A crawler runs on pairs of wheels inside its rubber track, one on each side of a double row of guide horns. This part is one wheel without its bearing and cap.

Across the track, from its centre plane:
- Horns reach out to 38 mm; flat rubber continues to 75 mm.
- A sealed bearing, 20 x 47 x 20.6 mm, begins at 44 mm. Its outer ring turns with the wheel and must not creep.
- A cap closes the outer side at 66 mm. It has a 46.9 mm spigot, 1.4 mm long, and four M4 screws on a 55 mm circle, which enter by 6 mm.

Other needs:
- Axle centre 49.6 mm above the rubber, which yields by 0.4 mm.
- Load up to 1.75 kN; stones, mud and water.
- The edges must not cut the track.
- 1,440 a year.

Axle height plus the rubber's yield gives a 50 mm radius, so the wheel is 100 mm across. It is 24 mm wide, from 42 to 66 mm, and clears the horns by 4 mm.

The bearing presses into a seat 0.015 mm under its 47 mm diameter, because a ring that turns under a steady load would creep in a loose one. A 2 mm lip with a 40 mm opening stops it on the inside. The seat is 22 mm deep: 20.6 for the bearing and 1.4 for the cap's spigot, which closes the other side.

Four M4 threads, 8 mm deep, sit in the solid face. Rims rounded to 3 mm run over the rubber without a sharp edge.

C45 resists stones. I leave the disc solid; it weighs about 1.15 kg, more than a webbed wheel, but it is simple to turn from bar and has no pockets to hold mud.

CAD program (CadQuery, mm):

```python
"""Road wheel. z = 0 is its inner face, 42 mm from the track's centre plane; z points outward, to the cap."""

import cadquery as cq

PITCH = {3: 0.5, 4: 0.7, 5: 0.8, 6: 1.0, 8: 1.25, 10: 1.5, 12: 1.75, 16: 2.0}
TAP_DRILL = {3: 2.5, 4: 3.3, 5: 4.2, 6: 5.0, 8: 6.8, 10: 8.5, 12: 10.2, 16: 14.0}
DRILL_POINT = 0.3  # height of a 118 degree point over the drill's diameter
EDGE, RIM = 0.5, 3
WHEEL_D = 100
WHEEL_W = 24
WHEEL_LIP = 2
WHEEL_BEARING = (20, 47, 20.6)
BORE_FIT = 0.015
WHEEL_CAP_PCD = 55
CAP_SCREWS, CAP_TAP_DEPTH = 4, 8


def drill_depth(size, depth):
    """How deep the tap drill goes for a blind thread."""
    return depth + 2 * PITCH[size]


def tapped(size, depth):
    """The room of a blind tapped hole, from z = 0 down."""
    core, bottom = TAP_DRILL[size], drill_depth(size, depth)
    points = [(0, 0), (size / 2, 0), (size / 2, -depth), (core / 2, -depth), (core / 2, -bottom), (0, -bottom - DRILL_POINT * core)]
    return cq.Workplane("XZ").polyline(points).close().revolve(360, (0, 0, 0), (0, 1, 0)).val()


wheel = (
    cq.Workplane("XY")
    .circle(WHEEL_D / 2)
    .extrude(WHEEL_W)
    .faces(">Z")
    .workplane()
    .cboreHole(WHEEL_BEARING[1] - 7, WHEEL_BEARING[1] - BORE_FIT, WHEEL_W - WHEEL_LIP)
)

# both edges of the lip, the mouth of the bearing's bore, then the rim
wheel = wheel.edges(cq.selectors.RadiusNthSelector(0)).chamfer(EDGE)
wheel = wheel.faces(">Z").edges(cq.selectors.RadiusNthSelector(0)).chamfer(EDGE)
wheel = wheel.edges(cq.selectors.RadiusNthSelector(-1)).fillet(RIM)

cap_thread = tapped(4, CAP_TAP_DEPTH)
cap_threads = (
    cq.Workplane("XY", origin=(0, 0, WHEEL_W))
    .polarArray(WHEEL_CAP_PCD / 2, 45, 360, CAP_SCREWS)
    .eachpoint(lambda loc: cap_thread.moved(loc), useLocalCoordinates=True, combine=True)
)

result = wheel.cut(cap_threads)
```
